Water and oil must not pass between a motor's encoder cover and the flat shield under it. This part seals that joint.

- Gap when screwed down: 1.15 mm, set by metal stops.
- Cover rim: 2 mm wide. From the motor's axis its outer corners are (39.1, 17.6), (33, 17.6), (30, 20.6), (30, 27.1), (27.1, 30) and (27.1, 39.1), repeated every quarter turn.
- Shield's flat face: it reaches past the rim, except from (30, 27.1) to (27.1, 39.1) and every quarter turn, where it ends up to 0.7 mm inside the rim's outer edge.
- Four round noses of the cover, 5.4 mm across, pass through the joint on a radius of 33.5 mm at 45° and every quarter turn. Each has a screw inside that water can reach. Round each nose the cover has a flat shoulder, level with the rim and at least 1.9 mm wide.
- Keep clear within 26 mm of the axis, where the encoder sits.
- IP67, machine oil, about 95 °C.
- 50,000 a year, laid in by hand.

Oil and 95 °C point to nitrile, and a flat joint to sheet cut on a steel-rule die. Sheet 1.5 mm thick in a gap of 1.15 is squeezed by 23%.

The outside follows the cover's rim, so a misplaced gasket shows at once. The strip is 3.1 mm wide on a 2 mm rim, which leaves 1.1 mm to spare on the inside. Where the shield ends short of the rim, only 1.3 mm of the strip is squeezed; that is the seal's narrowest place.

The noses need their own seal, because water can run down the screws. The strip therefore widens into a full ring round each one, again 3.1 mm wide. The holes are 5.6 mm, 0.1 clear all round, so the noses also hold the gasket in place while the cover is lowered. At the noses the rubber stays more than 27 mm from the axis, clear of the encoder.

The part in CadQuery (millimetres):

```python
"""Cover gasket."""

import math
import cadquery as cq

GASKET_T = 1.5
COVER_GASKET_WEB = 3.1
COVER_HALF = 39.1
COVER_LEDGE = 27.1
NOTCH_X, NOTCH_Y = 30, 17.6  # round the head of each shield screw
COVER_SCREW_R = 33.5
COVER_NOSE_D = 5.4


def polar(r, angle):
    return r * math.cos(math.radians(angle)), r * math.sin(math.radians(angle))


def swung(point, angle):
    """A corner (x, y, radius), turned about the origin."""
    c, s = polar(1, angle)
    return (point[0] * c - point[1] * s, point[0] * s + point[1] * c, *point[2:])


def quartered(points):
    """The points of one quadrant, repeated in all four."""
    return [swung(p, 90 * k) for k in range(4) for p in points]


def shape(corners):
    """A closed outline from corners (x, y, radius), with an arc at each corner."""
    arcs = []
    for before, c, after in zip([corners[-1], *corners], corners, [*corners[1:], corners[0]]):
        p, r = cq.Vector(c[0], c[1]), c[2]
        a = (cq.Vector(before[0], before[1]) - p).normalized()
        b = (cq.Vector(after[0], after[1]) - p).normalized()
        half = math.acos(a.dot(b)) / 2
        arcs.append((p + a * (r / math.tan(half)), p + (a + b).normalized() * (r / math.sin(half) - r), p + b * (r / math.tan(half))))
    start, middle, end = arcs[0]
    outline = cq.Workplane("XY").moveTo(start.x, start.y).threePointArc(middle, end)
    for start, middle, end in arcs[1:]:
        outline = outline.lineTo(start.x, start.y).threePointArc(middle, end)
    return outline.close()


def inset(corners, by):
    """A counter-clockwise outline with each side moved inward."""
    out = []
    for before, c, after in zip([corners[-1], *corners], corners, [*corners[1:], corners[0]]):
        a = cq.Vector(c[0] - before[0], c[1] - before[1]).normalized()
        b = cq.Vector(after[0] - c[0], after[1] - c[1]).normalized()
        shift = cq.Vector(-a.y - b.y, a.x + b.x) * (by / (1 + a.dot(b)))
        r = max(c[2] - math.copysign(1, a.cross(b).z) * by, min(c[2], 0.5))
        out.append((c[0] + shift.x, c[1] + shift.y, r))
    return out


COVER_SCREWS = [polar(COVER_SCREW_R, 45 + 90 * k) for k in range(4)]
COVER_OUTLINE = quartered([(COVER_HALF, NOTCH_Y, 1.5), (NOTCH_X + 3, NOTCH_Y, 1.5), (NOTCH_X, NOTCH_Y + 3, 1.5), (NOTCH_X, COVER_LEDGE, 2),
                           (COVER_LEDGE, NOTCH_X, 1.2), (COVER_LEDGE, COVER_HALF, 2)])

screw_rings = (
    cq.Workplane("XY")
    .pushPoints(COVER_SCREWS)
    .circle(COVER_NOSE_D / 2 + 0.1 + COVER_GASKET_WEB)
    .extrude(GASKET_T)
)
opening = shape(inset(COVER_OUTLINE, COVER_GASKET_WEB)).extrude(GASKET_T).cut(screw_rings)
screw_holes = (
    cq.Workplane("XY")
    .pushPoints(COVER_SCREWS)
    .circle(COVER_NOSE_D / 2 + 0.1)
    .extrude(GASKET_T)
)

result = shape(COVER_OUTLINE).extrude(GASKET_T).cut(opening).cut(screw_holes)
```
